A robotic pool cleaner crawls on this part, one on each side, and it also carries the drive: on the right from the front wheel to the rear one, on the left from the rear wheel to the front one. The two axles are fixed, 333.4 mm apart, 72.4 mm (front) and 40.5 mm (rear) above the floor; the rims have radii of 65.6 and 33.7 mm with 40 and 21 gaps, 6.8 mm wide at the rim, 5 mm at the bottom and 3.3 mm deep, at a pitch of 10.55 mm measured 1.6 mm outside the rim. Counted from the rim's inboard edge, the gaps end at 21.5 mm, and a groove 10 mm deep runs on to a flange at 27.5 mm. The drive can pull with 190 N on wet tile, in chlorinated or salt water of up to 35 °C; 60,000 are needed a year.

With fixed axles the loop has to make its own tension, so it must be elastic, endless and tough. I mould it in TPU as one closed loop, of an ether grade, since warm water breaks ester grades down. The way round both wheels is 94 pitches of 10.55 mm, or 992 mm; I mould it 1% short, which I estimate gives 30 N once it is stretched on.

The band is 3.2 mm thick, so its middle, which keeps its length in a bend, lies on the wheels' pitch line. At 36 mm wide, the drive's pull adds 190 ÷ (36 × 3.2) = 1.6 MPa to that. It also stretches the pulling run: at 30 N for 1%, 190 N makes 6.3%, or 21 mm on 333 mm, while the loop is only 10 mm short. So above about 60 N the other run hangs slack, and only their steep flanks keep the teeth in the gaps. That must be tried at 190 N on a cast sample before the mould is cut. If the teeth jump, I mould the loop 4% short instead of 1% (TRACK_STRETCH = 1.04): the same TPU then makes 4 × 30 = 120 N, or about 113 N on its slightly smaller section, and keeps both runs taut up to about 225 N, at the cost of more friction in the wheels' bearings. A harder TPU would also pull more, but it grips wet tile less. The 94 driving teeth are 3 mm deep and clear the gaps' bottoms by 0.3 mm. In the groove they deepen to 8 mm and are 5 mm wide, which keeps the track on the wheels.

Outside, 47 lugs stand 3.6 mm high, one to every two teeth, with a groove in each crest. They ramp down toward the outer edge.

The part in CadQuery (millimetres):

```python
"""Track. x runs from the rear axle toward the front one, z outward from the robot's middle plane; the rims' inboard edge is at z = 173. Drawn as moulded, so it lies a little in the wheels that stretch it."""

import math
import cadquery as cq

PITCH = 10.55  # of the inner teeth as fitted, on the middle of the band, which keeps its length in a bend
TRACK_TEETH, FRONT_TEETH, REAR_TEETH = 94, 40, 21
TRACK_STRETCH = 1.01  # the loop is moulded 10 short, and pulls with about 30 N once it is on
BAND, LUG = 3.2, 3.6
TRACK_IN, TRACK_OUT = 172, 208
FRONT_PITCH_R, REAR_PITCH_R = (n * PITCH / math.tau for n in (FRONT_TEETH, REAR_TEETH))
FRONT_R, REAR_R = FRONT_PITCH_R - BAND / 2, REAR_PITCH_R - BAND / 2
WHEELBASE = 331.9  # the way round both pitch circles is TRACK_TEETH pitches long
FRONT_Z = FRONT_R + BAND + LUG
REAR_Z = REAR_R + BAND + LUG
AXLE_SLOPE = math.degrees(math.atan2(FRONT_Z - REAR_Z, WHEELBASE))  # the upper run climbs twice as steeply
AXLE_SPAN = math.hypot(WHEELBASE, FRONT_Z - REAR_Z)
TRACK_MIDDLE = (AXLE_SPAN + FRONT_R - REAR_R) / 2
GUIDE, TOOTH = 8, 3  # depth of the track's guide teeth and of its driving teeth
WHEEL_OUT = 194.5
FLANGE_AT = 200.5


def polar(radius, degrees, about=(0, 0)):
    return about[0] + radius * math.cos(math.radians(degrees)), about[1] + radius * math.sin(math.radians(degrees))


def teardrop(z, inset=0.0):
    """The track's inner face, from the rear axle along the axle line."""
    rear, front, a = REAR_R - inset, FRONT_R - inset, 90 + AXLE_SLOPE
    p = [polar(rear, a), polar(rear, 180), polar(rear, -a), *(polar(front, t, (AXLE_SPAN, 0)) for t in (-a, 0, a))]
    return (
        cq.Workplane("XY", origin=(0, 0, z))
        .moveTo(*p[0])
        .threePointArc(p[1], p[2])
        .lineTo(*p[3])
        .threePointArc(p[4], p[5])
        .close()
    )


def on_track(share, along=0.0, out=0.0):
    """The point at that share of the pitch line from its rear end, so much further along and so far outside the inner face."""
    rear, front = REAR_PITCH_R * math.radians(90 - AXLE_SLOPE), FRONT_PITCH_R * math.radians(90 + AXLE_SLOPE)
    half = rear + WHEELBASE + front
    s = (2 * half * share + along + half) % (2 * half) - half
    way, s = math.copysign(1, s), abs(s)
    if s < rear:
        x, y = polar(REAR_R + out, 180 + math.degrees(s / REAR_PITCH_R))
    elif s < rear + WHEELBASE:
        x, y = polar(s - rear, -AXLE_SLOPE, polar(REAR_R + out, 270 - AXLE_SLOPE))
    else:
        x, y = polar(FRONT_R + out, -math.degrees((half - s) / FRONT_PITCH_R), (AXLE_SPAN, 0))
    return x, way * y


def as_moulded(shape):
    """From the track as fitted to the track before it is stretched."""
    about = cq.Vector(TRACK_MIDDLE, 0, (WHEEL_OUT + FLANGE_AT) / 2)
    return shape.translate(about * -1).scale(1 / TRACK_STRETCH).translate(about)


crest, lugs = BAND + LUG, TRACK_TEETH // 2
lug = [(-4.4, BAND), (-1.6, crest), (-0.7, crest), (0, crest - 0.6), (0.7, crest), (1.6, crest), (4.4, BAND)]
tread = cq.Workplane("XY", origin=(0, 0, TRACK_IN)).moveTo(*on_track(0, *lug[0]))
for k in range(lugs):
    points, middle, following = [on_track(k / lugs, *p) for p in lug], on_track((k + 0.5) / lugs, 0, BAND), on_track((k + 1) / lugs, *lug[0])
    for p in points[1:]:
        tread = tread.lineTo(*p)
    chord_middle = [(a + b) / 2 for a, b in zip(points[-1], following)]
    straight = math.dist(middle, chord_middle) < 0.03
    tread = tread.lineTo(*following) if straight else tread.threePointArc(middle, following)

guide = [(TRACK_IN + 0.4, 1), (TRACK_IN + 0.4, -TOOTH), (WHEEL_OUT + 0.5, -TOOTH), (WHEEL_OUT + 0.5, -GUIDE), (FLANGE_AT - 0.5, -GUIDE), (FLANGE_AT - 0.5, 1)]
tooth = (
    cq.Workplane("XY", origin=(0, 0, TRACK_IN))
    .polyline([(2.35, 1), (-2.35, 1), (-1.3, -TOOTH), (-1, -GUIDE), (1, -GUIDE), (1.3, -TOOTH)])
    .close()
    .extrude(TRACK_OUT - TRACK_IN)
    .intersect(cq.Workplane("YZ").polyline([(out, z) for z, out in guide]).close().extrude(3, both=True))
    .solids()
    .val()
)
teeth = []
for k in range(TRACK_TEETH):
    p, q = on_track(k / TRACK_TEETH), on_track(k / TRACK_TEETH, 0, 1)
    station = cq.Plane(origin=(p[0], p[1], 0), xDir=(q[1] - p[1], p[0] - q[0], 0), normal=(0, 0, 1))
    teeth.append(tooth.moved(cq.Location(station)))

# the lugs ramp down to the outer edge
ramp_top, ramp_bottom = TRACK_OUT + 0.2, TRACK_IN - 1
ramp_spread = (ramp_top - ramp_bottom) * math.tan(math.radians(40))
ramp = cq.Solid.makeLoft(
    [teardrop(ramp_top, -BAND - 0.2).val(), teardrop(ramp_bottom, -BAND - 0.2 - ramp_spread).val()],
    True,
)

track = (
    tread.close()
    .extrude(TRACK_OUT - TRACK_IN, clean=False)
    .cut(teardrop(TRACK_IN).extrude(TRACK_OUT - TRACK_IN), clean=False)
    .intersect(cq.Workplane(obj=ramp), clean=False)
    .union(cq.Compound.makeCompound(teeth), clean=False)
)

result = cq.Workplane(obj=as_moulded(track.val()))
```
